Fifteen play tokens come with each toy claw machine, so we need 1.5 million a year at the lowest price. A token goes through a slot of 28 by 3 mm and falls on edge down a guide 29.4 mm wide and 6.9 mm deep. There it has to interrupt a light beam 3.1 mm across, which crosses the guide's depth with its centre 17.7 mm from one side wall and 11.7 mm from the other. It may fall along either wall. Children handle and stack the tokens, and they drop on hard floors.

The beam sets the diameter. A token that slides down the farther wall must reach 17.7 + 1.55 = 19.2 mm to cover the whole beam. At 20 mm it does so wherever it falls, and it still passes the 28 mm slot easily.

A thickness of 1.8 mm leaves more than 1 mm in the slot, so a slightly warped token won't jam.

At 1.5 million a year plastic and cycle time count. Both faces are sunk by 0.25 mm inside a 1.3 mm rim, which saves a fifth of the material and leaves 1.3 mm to cool in the middle. The rims also let tokens stack flat. Polystyrene is cheap, fills fast and sets stiff; it is opaque grey, so it stops the light.

Small chamfers take the sharp edge off. The gate is on the rim, away from the faces.

The model, in OpenSCAD:

```openscad
// Token.

$fn = 96;

TOKEN_D = 20;
TOKEN_T = 1.8;
CHAMFER = 0.25;
RECESS_D = TOKEN_D - 2.6;
RECESS_DEPTH = 0.25;
DRAFT = 30;

r = TOKEN_D / 2;
recess_r = RECESS_D / 2;
floor_r = recess_r - RECESS_DEPTH * tan(DRAFT);

// Half section: a chamfered disc with a drafted recess in each face.
rotate_extrude()
    polygon([
        [0, RECESS_DEPTH],
        [floor_r, RECESS_DEPTH],
        [recess_r, 0],
        [r - CHAMFER, 0],
        [r, CHAMFER],
        [r, TOKEN_T - CHAMFER],
        [r - CHAMFER, TOKEN_T],
        [recess_r, TOKEN_T],
        [floor_r, TOKEN_T - RECESS_DEPTH],
        [0, TOKEN_T - RECESS_DEPTH]
    ]);
```
